This part closes a delivery robot's base and carries its cabinet. Datum: robot centre, front −y, mm.
- Front support: two flat wings, |x| 92–206, back to y −162, with holes of 12 for the heads of the cabinet posts' screws and of 5 for the ends of the bracket screws; M5 nuts at (±106, −174), (±197, −174). Two more nuts stand 2 proud, 8.7 wide, at (±112, −218).
- Rear support: M6 spacers at (±195, 105), (±195, 170), (±110, 185).
- Cabinet posts, M6, 310 N each: (±172, −186), (±172, 203).
- Stops below, M6, pushing up: (±152, −153.9) 1,240 N; (±115.5, −15.3) 730 N.
- M12 dampers: (±115.5, −150).
- Lidar, M3 from below: (±16, −192), (±16, −224).
- Brackets, M3 screws: (0, −107), (±170, −107), (45, −165), (75, −165), (−45, −226), (−75, −226), (±120.6, ±175.1), (±136.3, ±172), (±112, 229), (±154, 229).
- Cable openings: 36 at (50, 213), 16 at (−73, −183).
- Tyres rise through at |x| 162.5–207.5, |y| below 37.
- Room: 436 × 492, corners R57.

Everything here bolts to one level, so a flat plate does it: 3 mm S235, laser cut, tapped and powder coated, with no bends.

The rear stops set the thickness. Each pushes up with 730 N between the front wings' screws and the first spacers, 279 mm apart: 50 N m. Beside the stop's own hole the plate has 151 mm of width for each stop, so its section modulus is 227 mm³ and the mean stress about 220 MPa in a knock, below the steel's 235.

The outline is 428 × 478 mm, which leaves room to the shell all round. A notch in each side starts at x 158 and runs 80 mm along, so a raised tyre clears it by 4.5 mm beside and about 3 mm at the ends.

M3 threads get six turns in 3 mm of steel, so the brackets need no nuts under the plate. Holes of 10 mm let it lie flat over the two proud nuts. Dampers pass holes of 12.3 mm and are held by nuts on both faces.

CAD program (OpenSCAD, mm):

```openscad
// Deck.

$fn = 96;

WIDTH = 450;
DEPTH = 500;
CORNER = 60;
SIDES = [1, -1];
SHELL_BOSS_X = 112;
DOCK_CAMERA_X = 118;
SONAR_X = 148;
FITTING_FOOT_Y = 229;
FITTING_FOOT_PITCH = 42;
PLATE_T = 3;
CASTER_H = 97;
DECK_Z = 143;
DECK_INSET = 11;
ARCH_X = 158;
TRUNK_AT = [50, 213];
TRUNK_HOLE = 36;
LIDAR_Y = -208;
LIDAR_PITCH = 32;
SLOT_POST_X = 172;
SLOT_POST_YS = [-186, 203];
SLOT_LINER_Y = -120;
SLOT_LINER_SCREW_XS = [-170, 0, 170];
CAMERA_X = 60;
CAMERA_PITCH = 30;
CAMERA_FOOT_YS = [-165, -226];
CLIFF_X = 134;
CLIFF_Y = 202;
CLIFF_TOE = 11;
CLIFF_PITCH = 16;
CLIFF_FOOT_Y = 29;
DECK_LEAD_AT = [-73, -183];
DECK_LEAD_HOLE = 16;
BRACKET_SCREW_Y = 218;
ROCKER_X = 115.5;
ROCKER_Y = -105;
ROCKER_Z = 80;
ROCKER_T = 6;
ROCKER_RANGE = [-6, 7];  // wheel down 11, to wheel up 13
BUFFER_XS = [152, ROCKER_X];
BUFFER_Z = 109;
BUFFER_TIP = 14;
DAMPER_Y = -150;
DAMPER_D = 12;
// ISO 273 medium
CLEAR_M3 = 3.4;
CLEAR_M5 = 5.5;
CLEAR_M6 = 6.6;

// Each spot, and its twin on the left side.
function both(spots) = [for (p = spots, s = SIDES) [s * p[0], p[1]]];

function corners(x, y, about = [0, 0]) =
    [for (b = [-1, 1], a = SIDES) about + [a * x, b * y]];

// Where a buffer hangs whose edge meets a rocker's upper face at that angle.
function buffer_y(top, angle) =
    let (reach = (BUFFER_Z - ROCKER_Z - (top - ROCKER_Z) / cos(angle)) / tan(angle))
    ROCKER_Y + reach - sign(angle) * BUFFER_TIP / 2;

SPACERS = both([[195, 105], [195, 170], [110, 185]]);
WING_SCREWS = both([[106, -174], [197, -174]]);
BUFFER_TOPS = [CASTER_H + ROCKER_T, CASTER_H];
STOP_POSTS = both([for (i = [0, 1]) [BUFFER_XS[i], buffer_y(BUFFER_TOPS[i], ROCKER_RANGE[i])]]);
DAMPERS = both([[ROCKER_X, DAMPER_Y]]);
BRACKET_HOLES = both([[SHELL_BOSS_X, -BRACKET_SCREW_Y]]);
FITTING_MIDDLE = (SONAR_X + DOCK_CAMERA_X) / 2;
FITTING_DECK_HOLES = [for (s = SIDES, end = SIDES)
    [s * FITTING_MIDDLE + end * FITTING_FOOT_PITCH / 2, FITTING_FOOT_Y]];
SLOT_POSTS = both([for (y = SLOT_POST_YS) [SLOT_POST_X, y]]);
LIDAR_HOLES = corners(LIDAR_PITCH / 2, LIDAR_PITCH / 2, [0, LIDAR_Y]);
SLOT_LINER_HOLES = [for (x = SLOT_LINER_SCREW_XS) [x, SLOT_LINER_Y + 13]];
CAMERA_DECK_HOLES = [for (i = [0, 1], end = SIDES)
    [SIDES[i] * CAMERA_X + end * CAMERA_PITCH / 2, CAMERA_FOOT_YS[i]]];

module rounded_rectangle(size, r) {
    offset(r = r)
        square([size[0] - 2 * r, size[1] - 2 * r], center = true);
}

// The robot's plan.
module outline(inset = 0) {
    rounded_rectangle([WIDTH - 2 * inset, DEPTH - 2 * inset], CORNER - inset, $fn = 192);
}

module holes(d, spots) {
    for (p = spots)
        translate(p)
            circle(d = d);
}

module cliff_holes() {
    for (p = corners(CLIFF_X, CLIFF_Y))
        translate(p)
            rotate(sign(p[0]) * (p[1] < 0 ? CLIFF_TOE : 180 - CLIFF_TOE))
                holes(3, both([[CLIFF_PITCH / 2, CLIFF_FOOT_Y]]));
}

module deck() {
    translate([0, 0, DECK_Z])
        linear_extrude(height = PLATE_T)
            difference() {
                outline(DECK_INSET);
                for (p = both([[ARCH_X + 50, 0]]))
                    translate(p)
                        rounded_rectangle([100, 80], 8);
                holes(CLEAR_M6, concat(SPACERS, STOP_POSTS, SLOT_POSTS));
                holes(CLEAR_M5, WING_SCREWS);
                holes(10, BRACKET_HOLES);
                holes(CLEAR_M3, LIDAR_HOLES);
                holes(3, concat(SLOT_LINER_HOLES, CAMERA_DECK_HOLES, FITTING_DECK_HOLES));
                cliff_holes();
                holes(DAMPER_D + 0.3, DAMPERS);
                holes(TRUNK_HOLE, [TRUNK_AT]);
                holes(DECK_LEAD_HOLE, [DECK_LEAD_AT]);
            }
}

deck();
```
